- Joins a robot's roll reducer to its wrist. Every kilogram here loads the shoulder at long leverage.
- Datum: the reducer's output face. Its carrier is 160 mm across and enters this part by 5 mm. Nine M10 screws lie on a 136 mm circle, in three groups centred at 30°, 150° and 270° as seen from the reducer, 24° apart within a group.
- Wrist's joint face: 442 mm from the datum. It is 210 mm across, with a centring bore of 144 mm, 6 mm deep, and sixteen 11 mm holes on a 182 mm circle, the first at 11.25°.
- A spinning shaft of 32 mm runs through the middle.
- Load: 1,770 N at 538 mm beyond the wrist's joint, plus about 68 kg of wrist. Roll torque peaks at 2,450 Nm.
- Users want to clamp a hose to it.
- Coolant splash. 40 a year.

Low weight and two true ends are the task. I cast the tube in A356 over one core, have it heat-treated to T6 and turn both ends. It weighs about 12 kg. The same shape in iron would weigh about 32 kg.

The body tapers from 164 mm outside to 152 mm, with a wall of 17 to 14 mm. At the slim end the load bends it with about 1.3 kNm, which gives some 7 MPa. Strength is ample, and the section serves stiffness and sound casting.

Each end thickens for its bolts. At the reducer the bore narrows to 104 mm, leaving metal round the 136 mm circle. At the wrist a flange 28 mm thick takes the sixteen screws. All M10 threads are 21 mm deep, twice their diameter, because aluminium threads are weak.

A 160 mm recess and a 144 mm spigot, each 5 mm long, centre the neighbours. A small pad with two M8 holes takes the hose clamp.

CAD program (build123d, mm):

```python
"""Forearm. The datum, the reducer's output face, lies at z = 470; z runs toward the wrist, and x points to 0°."""

import math
from collections import namedtuple
from build123d import *

CUT, COMMON = Mode.SUBTRACT, Mode.INTERSECT
MIDDLE = ((0, 0),)
Holes = namedtuple("Holes", "face spots d depth kind sink", defaults=("plain", None))
Reducer = namedtuple("Reducer", "rim body carrier neck seat end circle count screw out_circle out_angles out_screw bore crank")


def level(z=0, x=0, y=0, way=1):
    """A face that looks along z."""
    return Plane((x, y, z), (1, 0, 0), (0, 0, way))


def side(x=0, y=0, z=0, way=1):
    """A face that looks along x, with z upward on it."""
    return Plane((x, y, z), (0, way, 0), (way, 0, 0))


def front(y=0, x=0, z=0, way=-1):
    """A face that looks along y, with z upward on it."""
    return Plane((x, y, z), (-way, 0, 0), (0, way, 0))


def polar(radius, angle):
    return radius * math.cos(math.radians(angle)), radius * math.sin(math.radians(angle))


def ring(across, count, first=0):
    return [polar(across / 2, first + 360 * k / count) for k in range(count)]


def grid(xs, ys):
    return [(x, y) for x in xs for y in ys]


def row(count, pitch, middle=0):
    return [middle + pitch * (k - (count - 1) / 2) for k in range(count)]


def thirds(count, pitch):
    return [angle for middle in (30, 150, 270) for angle in row(count, pitch, middle)]


def carrier_spots(unit, flip=1):
    return [(flip * x, y) for x, y in (polar(unit.out_circle / 2, angle) for angle in unit.out_angles)]


PITCH = {4: 0.7, 5: 0.8, 6: 1, 8: 1.25, 10: 1.5, 12: 1.75, 16: 2, 20: 2.5}  # ISO 261
TAP_DRILL = {4: 3.3, 5: 4.2, 6: 5, 8: 6.8, 10: 8.5, 12: 10.2, 16: 14, 20: 17.5}
PILOT_PLAY = 0.06
LEAD_IN = 0.5
STOCK = 4  # on the machined faces of castings
R_UNIT = Reducer(232, 190, 160, 50, 75, 83, 212, 12, 8, 136, thirds(3, 24), 10, 52, 0)
CARRIER_PILOT = 5
R_OUT = 470
TUBE_END = 912
TUBE_SPIGOT = 144
WRIST_RIM = 210
WRIST_SCREWS = ring(182, 16, 11.25)
TUBE_OUTSIDE = [(89, 585, 3), (82, 594), (76, 846, 8), (87, 852, 3), (88, 880, 4), (WRIST_RIM / 2 + 1, 884, 4)]
TUBE_INSIDE = [(52, 490, 6), (66, 512, 20), (62, 850, 20), (56, 880)]
TUBE_PAD = front(94, 0, 562, 1)  # for the user's hose clamp
FOREARM_HOLES = [Holes(level(R_OUT, way=-1), carrier_spots(R_UNIT), 10, 21, "tapped"), Holes(level(TUBE_END), WRIST_SCREWS, 10, 21, "tapped"),
                 Holes(TUBE_PAD, grid(row(2, 28), [0]), 8, 16, "tapped")]
TUBE_START = R_OUT - CARRIER_PILOT
TUBE_TIP = TUBE_END + CARRIER_PILOT


def outline(corners):
    """A closed outline through corners (x, y) or (x, y, radius)."""
    points = [corner[:2] for corner in corners]
    turn = sum(a[0] * b[1] - a[1] * b[0] for a, b in zip(points, points[1:] + points[:1]))
    with BuildSketch() as sketch:
        Polygon(*(points if turn > 0 else points[::-1]), align=None)
        for x, y, radius in (corner for corner in corners if len(corner) == 3):
            fillet(sketch.vertices().sort_by_distance((x, y, 0))[0], radius)
    return sketch.sketch


def prism(face, corners, start, end, mode=Mode.ADD):
    extrude(face.offset(start) * outline(corners), end - start, dir=face.z_dir, mode=mode)


def turned(face, corners, mode=Mode.ADD):
    """Revolves an outline of (radius, height) about the face's normal."""
    revolve(Plane(face.origin, face.x_dir, -face.y_dir) * outline(corners), Axis(face.origin, face.z_dir), mode=mode)


def disc(face, across, start, end, mode=Mode.ADD, at=MIDDLE):
    with BuildSketch(face.offset(start)) as sketch, Locations(*at):
        Circle(across / 2)
    extrude(sketch.sketch, end - start, dir=face.z_dir, mode=mode)


def slab(face, size, start, end, mode=Mode.ADD, at=MIDDLE, taper=0):
    """size: wide, long and, if its corners are round, their radius."""
    with BuildSketch(face.offset(start)) as sketch, Locations(*at):
        RectangleRounded(*size) if len(size) == 3 else Rectangle(*size)
    extrude(sketch.sketch, end - start, dir=face.z_dir, taper=taper, mode=mode)


def core_depth(holes):
    """How deep the drill goes under a blind thread or a reamed seat."""
    return holes.depth + (2.5 * PITCH[holes.d] if holes.kind == "tapped" else 1)


def ream_drill(across):
    return round(across) - (0.2 if across < 13 else 0.5)


def drill(*patterns):
    for holes in patterns:
        disc(holes.face, holes.d, -holes.depth, 0, CUT, holes.spots)
        if holes.kind == "tapped":
            disc(holes.face, TAP_DRILL[holes.d], -core_depth(holes), 0, CUT, holes.spots)
        for spot in holes.spots if holes.kind == "reamed" else ():
            r, tip, floor = holes.d / 2, ream_drill(holes.d) / 2, -core_depth(holes)
            turned(Plane(holes.face.location * Pos(*spot)), [(0, 0), (r, 0), (r, floor), (tip, floor), (0, floor - 0.6 * tip)], CUT)
        if holes.sink:
            disc(holes.face, holes.sink[0], -holes.sink[1], 0, CUT, holes.spots)


def seat(face, across, depth):
    """A bore into the face, with its lead-in."""
    r = across / 2
    turned(face, [(0, -depth), (r, -depth), (r, -LEAD_IN), (r + LEAD_IN, 0), (0, 0)], CUT)


def broken(corners, *which):
    """The outline with a lead-in chamfer at the corners of these numbers."""
    out = []
    for k, corner in enumerate(corners):
        if k not in which:
            out.append(corner)
            continue
        for other in (corners[k - 1], corners[(k + 1) % len(corners)]):
            share = LEAD_IN / math.dist(corner, other[:2])
            out.append((corner[0] + (other[0] - corner[0]) * share, corner[1] + (other[1] - corner[1]) * share))
    return out


def end_draft(start, end):
    """The ends of a pattern that lies along z and is parted at y = 0."""
    prism(side(), [(0, start), (110, start + 2), (110, end - 2), (0, end), (-110, end - 2), (-110, start + 2)], -110, 110, COMMON)


def forearm_skin():
    start, end = TUBE_START - STOCK, TUBE_TIP + STOCK
    with BuildPart() as skin:
        turned(level(), [(0, start), (TUBE_OUTSIDE[0][0], start), *TUBE_OUTSIDE, (TUBE_OUTSIDE[-1][0], end), (0, end)])
        slab(TUBE_PAD, (54, 28, 8), -14, 0, taper=5)
        end_draft(start, end)
    return skin.part


def forearm_room(prints=10):
    start, end = TUBE_START - prints, TUBE_TIP + prints
    with BuildPart() as room:
        turned(level(), [(0, start), (TUBE_INSIDE[0][0], start), *TUBE_INSIDE, (TUBE_INSIDE[-1][0], end), (0, end)])
        end_draft(start, end)
    return room.part


rim, spigot = WRIST_RIM / 2 + 2, TUBE_SPIGOT / 2
with BuildPart() as tube:
    add(forearm_skin())
    add(forearm_room(), mode=CUT)
    turned(level(), broken([(0, TUBE_START), (rim, TUBE_START), (rim, TUBE_END), (spigot, TUBE_END), (spigot, TUBE_TIP), (0, TUBE_TIP)], 4), COMMON)
    seat(level(TUBE_START, way=-1), R_UNIT.carrier + PILOT_PLAY, CARRIER_PILOT)
    drill(*FOREARM_HOLES)

result = tube.part
```
